- Bearing for either end of a litter drum; one shape must serve both. Two per box, 80,000 a year.
- Datum: drum axis; z outward from the drum's end wall.
- End wall: 18.4 mm hole, four 3.5 mm screws on radius 58. A clear window, 18 mm across, must be kept in place; its outer face is at z = −21.
- A light beam of about 12 mm passes along the axis.
- Right end: ring gear, 3 mm web, 158 mm bore with four slots 8.25 mm wide out to radius 84, in line with the four screws; it needs centring. Support channel 30.3 mm wide, from z = 18 to 27, open upward.
- Left end: two rollers, 30 mm across, on radius 90 at ±35° below, z = 7 to 17; channel 31.2 mm wide.
- Loads: 150 N down and 200 N sideways on the right channel; up to 25 N m from the gear.
- Slow turning, no grease, hosing.

Acetal runs dry against other plastics and takes up little water, so the fits survive washing. At 80,000 a year one mould for both ends is worth the few features that each end leaves unused.

The journal is 30 mm across and ends at z = 25.5, short of the channel's floor. 250 N at 19 mm from the flange gives 4,700 N mm; the hollow root has a section modulus of 1,660 mm³, so the stress is under 3 MPa.

A rim of 150 mm fits the rollers, and eight ribs tie it to the journal. It ends at z = 17, 1 mm before the support. Four keys on the flange, 8 mm wide, centre the gear even if its bore shrinks. Their chamfers leave 2.2 mm of the height to bear, over 4 mm of radius. At 25 N m each takes about 77 N on 8.8 mm², 8.8 MPa, which is little for acetal.

Inward, a spigot 20.9 mm long pilots the hub in the wall and traps the window with 0.1 mm to spare. Its bore lets the beam through.

CAD program (FreeCAD, mm):

```python
"""Hub. z = 0 lies on the drum's end wall. The left hub rides on rollers by its rim, the right one on its journal."""

import math
import FreeCAD as App
import Part
from FreeCAD import Vector

WALL = 3
DRUM_END = 225
DRAFT, RIB = 0.7, 1.8
THIN_COVE = 1.2
RIB_COVE = 0.8
CLEAR = 4
HUB_SCREW_R = 58
PLATE = 2.5
PANEL_X = 200
TRACK_R = 75
HUB_FLANGE = 78
KEY_W = 8
KEY_R = 83
SPIGOT, BEAM = 18, 13  # the hub's pilot in the drum, and the bore for the infrared beam
JOURNAL = 30
JOURNAL_X = 250.5
SUPPORT_X = 243
END_PLAY = 1
SLOPE = math.tan(math.radians(DRAFT))
O, Z = Vector(0, 0, 0), Vector(0, 0, 1)


def boss(d, root, tip):
    """A drafted post along z, d across at its tip."""
    high = abs(tip - root)
    return Part.makeCone(d / 2 + high * SLOPE, d / 2, high, Vector(0, 0, root), Vector(0, 0, tip - root))


def rib(a, b, root, tip, thick=RIB):
    """A drafted rib along x from a to b, thick at its root."""
    lean = abs(tip - root) * SLOPE
    wires = []
    for z, k in ((root, 0), (tip, lean)):
        y = thick / 2 - k
        corners = [Vector(a + k, -y, z), Vector(b - k, -y, z), Vector(b - k, y, z), Vector(a + k, y, z)]
        wires.append(Part.makePolygon(corners + corners[:1]))
    return Part.makeLoft(wires, True, True)


def level(shape, z):
    """The edges that lie at that height."""
    return [e for e in shape.Edges if abs(e.BoundBox.ZMin - z) < 0.001 and abs(e.BoundBox.ZMax - z) < 0.001]


def coved(wall, root, radius=RIB_COVE):
    """A rib that stands at that height, with a fillet round its root."""
    box = wall.BoundBox
    ground = Part.makeBox(box.XLength + 18, box.YLength + 18, 1, Vector(box.XMin - 9, box.YMin - 9, root - 1))
    whole = wall.fuse(ground)
    edges = [e for e in level(whole, root)
             if box.XMin - 1 < e.CenterOfMass.x < box.XMax + 1 and box.YMin - 1 < e.CenterOfMass.y < box.YMax + 1]
    return whole.makeFillet(radius, edges).cut(ground)


WINDOW_Z = PANEL_X + PLATE
HUB_L = SUPPORT_X - END_PLAY - DRUM_END

lean, tip = (HUB_L - WALL) * SLOPE / 2, JOURNAL_X - DRUM_END

# flange with four keys
flange = Part.makeCylinder(HUB_FLANGE, WALL).fuse([
    Part.makeBox(2 * KEY_R, KEY_W, WALL, Vector(-KEY_R, -KEY_W / 2, 0)),
    Part.makeBox(KEY_W, 2 * KEY_R, WALL, Vector(-KEY_W / 2, -KEY_R, 0)),
]).removeSplitter()
flange = flange.makeChamfer(0.8, [e for e in level(flange, WALL) if e.Length < KEY_W - 1])
flange = flange.rotated(O, Z, 45)

# rim and journal, turned so that their seams lie under a rib
rim = [(TRACK_R - WALL, WALL), (TRACK_R + lean, WALL), (TRACK_R - lean, HUB_L - 1), (TRACK_R - lean - 1, HUB_L), (TRACK_R - WALL + 2 * lean, HUB_L)]
profile = Part.Face(Part.makePolygon([Vector(r, 0, z) for r, z in rim + rim[:1]]))
track = profile.revolve(O, Z, 360).rotated(O, Z, 22.5)
journal = boss(JOURNAL, WALL, tip).rotated(O, Z, 22.5)
spigot = boss(SPIGOT - 0.3, 0, WINDOW_Z + 1.6 - DRUM_END)

hub = flange.fuse([track, journal, spigot])
hub = hub.makeChamfer(1, level(hub, tip))
hub = hub.cut(boss(JOURNAL - 5.6, tip, WALL))
hub = hub.makeFillet(THIN_COVE, [e for e in level(hub, WALL) if isinstance(e.Curve, Part.Circle) and len(e.Vertexes) == 1])

# ribs between journal and rim
web = coved(rib(JOURNAL / 2 - 1, TRACK_R - 2, WALL, HUB_L - 3), WALL)
hub = hub.fuse([web.rotated(O, Z, 22.5 + 45 * k) for k in range(8)])

# beam bore and screw holes
hub = hub.cut(boss(BEAM - 0.4, WALL, -DRUM_END + PANEL_X))
screw = Part.makeCylinder(CLEAR / 2, WALL, Vector(HUB_SCREW_R, 0, 0))
hub = hub.cut([screw.rotated(O, Z, 45 + 90 * k) for k in range(4)])

result = hub
Part.show(result)
```
